Behind the hand of a police robot, two gearmotors and a circuit board stand in the open and need a lid against rain and hosing. It slides on from behind, after the board has been plugged in. Measure from the mounting plate's rear face and the first motor's axis, x across and y up. The motors are 28 mm thick, at x = 0 (75 mm long) and x = -30 (90 mm long). The board reaches from 7 to 101 mm behind the plate, at x -28.5 to -1.5, and its leads bend up to y = 43; more leads run beside it up to x = 11. The plate spans x -47 to 25 and y ±29, with a tab from x -32 to 15 up to y = 47, and has holes for M3 screws at x -41 and 19.5, y ±23. When the wrist bends, the forearm passes at x = 29. Sixty a year.

The shape is a deep closed pot, which at 60 a year isn't worth a mould, so it is laser-sintered in PA12.

Its section wraps the two motors in a slot 64 x 34 mm, with a hump over the board up to y = 47. With 2 mm walls the motors have 1 mm all round, and the leads 2 mm above them. The pot is 105 mm long and 103 mm deep inside, 2 mm more than the board needs. Its closed end has a 1.5 mm chamfer. At x = 17 the wall stays well clear of the forearm.

Below the hump a 3 mm flange matches the plate's 72 x 58 mm and takes four M3 screws. The wall's end is set back by 1 mm inside the flange. A 1.5 mm foam strip lies there, and the flange meets the plate when the foam is squeezed to 1 mm, however hard the screws are pulled.

The model, in build123d:

```python
"""Tail cover. x and y are the brief's; the plate's rear face lies at z = -60, and the cover runs back from it toward -z."""

from build123d import *

UP = (0, 0, 1)
HANG = (Align.CENTER, Align.CENTER, Align.MAX)
CLEAR = {2.5: 2.9, 3: 3.4, 4: 4.5, 5: 5.5, 6: 6.6}  # clearance holes, ISO 273
FOAM_FITTED = 1


def grid(us, vs):
    return [(u, v) for u in us for v in vs]


def both(half, middle=0.0):
    return (middle - half, middle + half)


def at_z(z, spots):
    return [(x, y, z) for x, y in spots]


HAND_Y = 29
GEARBOX_X = (-47, 25)
GEARBOX_Z = (-55, -32.5)
MOTOR_PLATE_T = 5
ROLL_MODULE = 1
ROLL_TEETH = (42, 18)
ROLL_MOTOR_X = -ROLL_MODULE * sum(ROLL_TEETH) / 2
HAND_MOTOR_FACE = GEARBOX_Z[0] - MOTOR_PLATE_T
GEARBOX_HOLES = grid((-41, 19.5), both(23))
TAIL_LONG, TAIL_WALL, HUMP_X, HUMP_TOP = 105, 2, (-32, 15), 47
TAIL_GASKET_ROOM = 0.5  # beside the foam strip, in the rebate of the cover's flange


def outline(plane, *corners):
    """A polygon on the plane; a third number rounds its corner."""
    turning = sum(a[0] * b[1] - a[1] * b[0] for a, b in zip(corners, corners[1:] + corners[:1]))
    with BuildSketch(plane) as shape:
        Polygon(*[corner[:2] for corner in corners[:: 1 if turning > 0 else -1]], align=None)
        for corner in corners:
            if len(corner) > 2:
                fillet(shape.vertices().sort_by_distance(corner[:2])[0], corner[2])
    return shape.sketch


def panel(plane, us, vs, radius=0.0):
    """A rectangle from us[0] to us[1] and vs[0] to vs[1]."""
    with BuildSketch(plane) as shape:
        with Locations((sum(us) / 2, sum(vs) / 2)):
            if radius:
                RectangleRounded(abs(us[1] - us[0]), abs(vs[1] - vs[0]), radius)
            else:
                Rectangle(abs(us[1] - us[0]), abs(vs[1] - vs[0]))
    return shape.sketch


def across_z(z):
    return Plane.XY.offset(z)


def facing(points, way):
    return [Location(Plane(point, z_dir=way)) for point in points]


def drill(points, way, d, depth):
    """Holes into a face that looks this way."""
    with Locations(*facing(points, way)):
        Cylinder(d / 2, depth, align=HANG, mode=Mode.SUBTRACT)


def gearbox_outline(z):
    return panel(across_z(z), GEARBOX_X, both(HAND_Y), 7)


def hump_outline(plane, inset=0.0):
    left, right, top = HUMP_X[0] + inset, HUMP_X[1] - inset, HUMP_TOP - inset
    return outline(plane, (left, 0), (right, 0), (right, top, 7 - inset), (left, top, 7 - inset))


def tail_outline(inset):
    """Round the two gearmotors, with a hump for the board."""
    with BuildSketch(across_z(HAND_MOTOR_FACE)) as shape:
        with Locations((ROLL_MOTOR_X / 2, 0)):
            SlotOverall(-ROLL_MOTOR_X + 34 - 2 * inset, 34 - 2 * inset)
        add(hump_outline(Plane.XY, inset))
    return shape.sketch


def tail_body(inset):
    with BuildPart() as body:
        extrude(tail_outline(inset), inset - TAIL_LONG)
        if not inset:
            chamfer(body.edges().group_by(Axis.Z)[0], 1.5)
    return body.part


with BuildPart() as cover:
    add(tail_body(0))
    extrude(gearbox_outline(HAND_MOTOR_FACE), -3)
    add(tail_body(TAIL_WALL), mode=Mode.SUBTRACT)
    extrude(tail_outline(-TAIL_GASKET_ROOM), -FOAM_FITTED, mode=Mode.SUBTRACT)
    drill(at_z(HAND_MOTOR_FACE, GEARBOX_HOLES), UP, CLEAR[3], 3)

result = cover.part
```
